Design the large belt pulley that turns a camera's pan axis, and shows the controller where home is. Heights z are from the shelf.
- Belt: 2 mm pitch round-tooth (GT2), 6 mm wide, middle at z 33.2; 5:1 from a 16-tooth pinion that has flanges. The pulley is fitted last, sliding down into the looped belt.
- Seat: a steel flange 38 mm across, top at z 46, with M3 threads on radius 14.5 at 90, 210 and 330°, and a 2.5 mm dowel at 0°.
- The arm stands on the same flange: a boss of radius 10.2 in the middle and three of 7.4 mm diameter on radius 14.5, at 30, 150 and 270°. A rib joins each of the three to the middle one, and also reaches down to the flange; it narrows from 4 mm at the arm's underside to 3.65 mm at the flange. The underside is at z 51.
- Below the flange stands a fixed housing, radius 15.4, up to z 41.
- Optical sensor: 2 mm slot at radius 19.7, open upward from z 28.8 to 32.3; body from radius 17.2 to 22.2. Shade it for half a turn.
- Peak torque 0.31 N m. Yearly need: 3,000.

The belt runs 13 mm below the seat, with a housing in between, so the pulley becomes a hat that drops over flange and housing. Teeth, hat and sensor flag come out of one mould. Acetal suits this, as the teeth carry little: 0.31 N m at a pitch radius of 25.5 mm is 12 N.

The rim has 80 teeth and is 7 mm wide for the 6 mm belt. It has a flange above only; the open lower side slides into the waiting belt, and the pinion's flanges guide it.

Inside the rim a half ring, 1.2 mm thick at its root, hangs down to z 29.7. It reaches 2.6 mm into the sensor's slot and stays 0.9 mm off its floor. Because it covers 180°, the signal also tells which way to turn for home.

The hat's bore of 38.1 mm centres it on the flange. Its 2 mm top has clearance holes for the arm's bosses, so both parts rest directly on steel. The three outer holes open into the middle one, 4.0 mm wide, and the arm's ribs, 3.8 mm wide at the hat's top, have only 0.1 mm a side there. That is too little: the hat's play on flange and dowel can take nearly all of it, before a cast rib or a moulded edge is at all out of place, and a rib that catches keeps the arm off the steel. The middle hole, drawn 22 mm across, must become 23 mm. The openings are then 5.2 mm wide and leave 0.7 mm a side, and the 5.7 mm heads of the M3 screws, which reach in to radius 11.65, still bear all round.

The model, in CadQuery:

```python
"""Pan pulley. A hat over the bearing housing. The half ring inside its rim is the home flag: it also tells on which side home lies."""

import math
import cadquery as cq

M3_CLEAR = 3.4
PITCH = 2
BELT_LAND = 0.254
PINION_FACE = 7
PAN_TEETH = 80
PAN_SENSOR_R = 19.7
PAN_BELT_Z = 33.2
SPINDLE_FLANGE_D = 38
SPINDLE_FLANGE_Z = (42, 46)
SPINDLE_BOLT_R, FOOT_SCREWS, PULLEY_SCREWS = 14.5, (30, 150, 270), (90, 210, 330)
PULLEY_WALL = 2
PAN_DOWEL_D = 2.5
FRAME_HUB_R = 10
FLAG_T = 1.2


def tan(degrees):
    return math.tan(math.radians(degrees))


def polar(r, degrees):
    return r * math.cos(math.radians(degrees)), r * math.sin(math.radians(degrees))


def pitch_r(teeth):
    return teeth * PITCH / (2 * math.pi)


FOOT_HOLES, PULLEY_HOLES = ([polar(SPINDLE_BOLT_R, a) for a in angles] for angles in (FOOT_SCREWS, PULLEY_SCREWS))
PAN_DOWEL_AT = (SPINDLE_BOLT_R, 0)


def toothed(z, teeth, height):
    """A GT2 pulley that stands on z, with a groove on its x axis."""
    outer_r = pitch_r(teeth) - BELT_LAND
    groove = (
        cq.Workplane("XY")
        .polyline([(0.3, 0.68), (-0.75, 0.56), (-0.75, -0.56), (0.3, -0.68)])
        .close()
        .extrude(height)
        .edges("|Z and <X")
        .fillet(0.5)
        .val()
    )
    level = cq.Workplane("XY", origin=(0, 0, z))
    grooves = level.polarArray(outer_r, 0, 360, teeth).eachpoint(lambda loc: groove.moved(loc), True)
    return cq.Workplane("XY", origin=(0, 0, z)).circle(outer_r).extrude(height).cut(grooves)


PAN_RIM_Z = (PAN_BELT_Z - PINION_FACE / 2, PAN_BELT_Z + PINION_FACE / 2)


def flag(z, r, height):
    """A curved vane that hangs from z, on the -x side, and passes through a sensor's slot."""
    root, tip = FLAG_T / 2, FLAG_T / 2 - height * tan(0.6)
    return (
        cq.Workplane("YZ")
        .polyline([(r - root, z), (r + root, z), (r + tip, z - height), (r - tip, z - height)])
        .close()
        .revolve(180, (0, 0, 0), (0, 1, 0))
    )


def circle_of(radius):
    return lambda e: e.geomType() == "CIRCLE" and abs(e.radius() - radius) < 1e-4


(low, web), seat, inside, r = PAN_RIM_Z, SPINDLE_FLANGE_Z[1], SPINDLE_FLANGE_D / 2 + 0.05, pitch_r(PAN_TEETH)
top = seat + PULLEY_WALL

hat = (
    cq.Workplane("XZ")
    .polyline([
        (inside + 0.15, web),
        (r + 1.3, web),
        (r + 1.26, web + PULLEY_WALL),
        (inside + PULLEY_WALL + 0.15, web + PULLEY_WALL),
        (inside + PULLEY_WALL, top),
        (FRAME_HUB_R + 1, top),
        (FRAME_HUB_R + 1, seat),
        (inside, seat),
    ])
    .close()
    .revolve(360, (0, 0, 0), (0, 1, 0))
    .edges()
    .filter(circle_of(inside + PULLEY_WALL + 0.15))
    .fillet(0.8)
    .edges()
    .filter(circle_of(inside + PULLEY_WALL))
    .fillet(1.5)
)

bore_r = r - 2.6
bore = cq.Solid.makeCone(bore_r, bore_r - (web - low) * tan(1), web - low, cq.Vector(0, 0, low))
rim = toothed(low, PAN_TEETH, web - low).cut(cq.Workplane(obj=bore))

pulley = (
    hat.union(rim)
    .union(flag(web, PAN_SENSOR_R + 0.05, web - low))
    .faces(">Z")
    .workplane(origin=(0, 0, top))
    .pushPoints(FOOT_HOLES)
    .hole(8.4)
    .faces(">Z")
    .workplane(origin=(0, 0, top))
    .pushPoints(PULLEY_HOLES)
    .hole(M3_CLEAR)
    .faces(">Z")
    .workplane(origin=(0, 0, top))
    .pushPoints([PAN_DOWEL_AT])
    .hole(PAN_DOWEL_D + 0.1)
)

result = pulley
```
